A climbing hook tilts on this part, which screws into a prosthetic wrist by the standard 1/2-20 UNF thread, 16.5 mm deep under a seat 21 mm across; that seat is z = 0. The hook is a plate 6.35 mm thick and 25.2 mm wide, with a 0.5 mm friction washer of 25 mm diameter on each side, on a cross axle at z = 15.4 whose 6.46 mm journal is 13.6 mm long and whose two nuts must be able to squeeze the stack. When a climber hangs on, the axle pulls up with 6.1 kN, and the plate's heel presses down with 5.1 kN, 13.6 mm below the axle and up to 9.7 mm from the stud's centre, which leaves 1 kN and 50 N m for the thread; a 26 mm rubber ring under the part should be covered. Expect sweat, rain and 150 pieces a year.

Stud, flange and clevis in one piece leave no joint to work loose under 50 N m. It is turned from stainless 420, slotted on the mill and hardened to 34 HRC; both 6.5 mm bores are then ground in line.

The ears are cut from a 26 mm dome and measure 14.7 mm over both. The slot is 7.45 mm wide, 0.1 mm more than plate and washers, so the hook slides in freely and the nut springs the 3.6 mm ears onto it. Each ear carries 3.07 kN, about 155 MPa where the axle's journal bears in it.

The slot's floor is the top of the flange, 1.8 mm up, where the heel lands. The seat lies directly under that place, so the thin flange is squeezed rather than bent. At 31.3 mm it covers the rubber ring.

A full-radius relief, 11 mm across, ends the stud's thread. If it took the moment alone it would see about 390 MPa, against a yield near 870 MPa.

The model, in build123d:

```python
"""Wrist adapter."""

from math import sqrt
from build123d import *

BASE = (Align.CENTER, Align.CENTER, Align.MIN)
BREAK = 0.3  # lead-in of the bores and bevels of the flange's rim
STUD_D = 12.7
PLATE_T = 6.35
FLANGE_D, FLANGE_T = 31.3, 1.8
PIVOT_H = 15.4
DOME_D, CLEVIS_T, EAR_EDGE_R, EAR_ROOT_R = 26, 14.7, 3, 0.5  # the ears are cut from a turned dome
STUD_L, STUD_RELIEF_D, STUD_RELIEF_W, STUD_CHAMFER = 15, 11, 2, 1  # the relief has a full radius
WASHER_T = 0.5
CLEVIS_PLAY, EAR_LEAD = 0.1, 0.5  # the frame slides in freely; the nut then springs the ears onto the washers
CLEVIS_GAP = PLATE_T + 2 * WASHER_T + CLEVIS_PLAY
EAR_TOP = PIVOT_H + sqrt(DOME_D ** 2 - CLEVIS_GAP ** 2) / 2
PIVOT_D = 6.5


def both_faces(thickness, middle=Location()):
    return [middle * Rot(angle, 0, 0) * Pos(0, 0, thickness / 2) for angle in (0, 180)]


def clevis_outline():
    """Plan of both ears: two flats whose rounded edges run out just beyond the dome."""
    with BuildSketch() as outline:
        Circle(DOME_D / 2 + 0.1)
        Rectangle(FLANGE_D, CLEVIS_T, mode=Mode.INTERSECT)
        fillet(outline.vertices().filter_by(lambda v: abs(v.Y) > 1), EAR_EDGE_R)
    return outline.sketch


r, dome, stud, relief = FLANGE_D / 2, DOME_D / 2, STUD_D / 2, STUD_RELIEF_D / 2
with BuildPart() as adapter:
    with BuildSketch(Plane.XZ):
        with BuildLine():
            Polyline((0, PIVOT_H + dome), (0, FLANGE_T), (dome, FLANGE_T), (dome, PIVOT_H))
            RadiusArc((dome, PIVOT_H), (0, PIVOT_H + dome), -dome)
        make_face()
    revolve(axis=Axis.Z)
    extrude(clevis_outline(), amount=PIVOT_H + DOME_D, mode=Mode.INTERSECT)
    with BuildSketch(Plane.XZ):
        Polygon((0, -STUD_L), (stud - STUD_CHAMFER, -STUD_L), (stud, STUD_CHAMFER - STUD_L), (stud, 0),
                (r - BREAK, 0), (r, BREAK), (r, FLANGE_T - BREAK), (r - BREAK, FLANGE_T), (0, FLANGE_T), align=None)
        with Locations((relief, 0)):
            SlotOverall(FLANGE_D, STUD_RELIEF_W, align=(Align.MIN, Align.MAX), mode=Mode.SUBTRACT)
    revolve(axis=Axis.Z)
    fillet(adapter.faces().filter_by(Plane.XY).sort_by(Axis.Z)[-1].inner_wires()[0].edges(), EAR_ROOT_R)
    with Locations((0, 0, FLANGE_T)):
        Box(FLANGE_D, CLEVIS_GAP, PIVOT_H + DOME_D, align=BASE, mode=Mode.SUBTRACT)
    with BuildSketch(Plane.YZ):
        with Locations((0, EAR_TOP - EAR_LEAD - CLEVIS_GAP / 2)):
            Rectangle(dome, dome, rotation=45, align=Align.MIN)
    extrude(amount=dome, both=True, mode=Mode.SUBTRACT)
    with Locations(*both_faces(CLEVIS_T, Plane.XZ * Pos(0, PIVOT_H))):
        CounterSinkHole(PIVOT_D / 2, PIVOT_D / 2 + BREAK, counter_sink_angle=90)

result = adapter.part
```
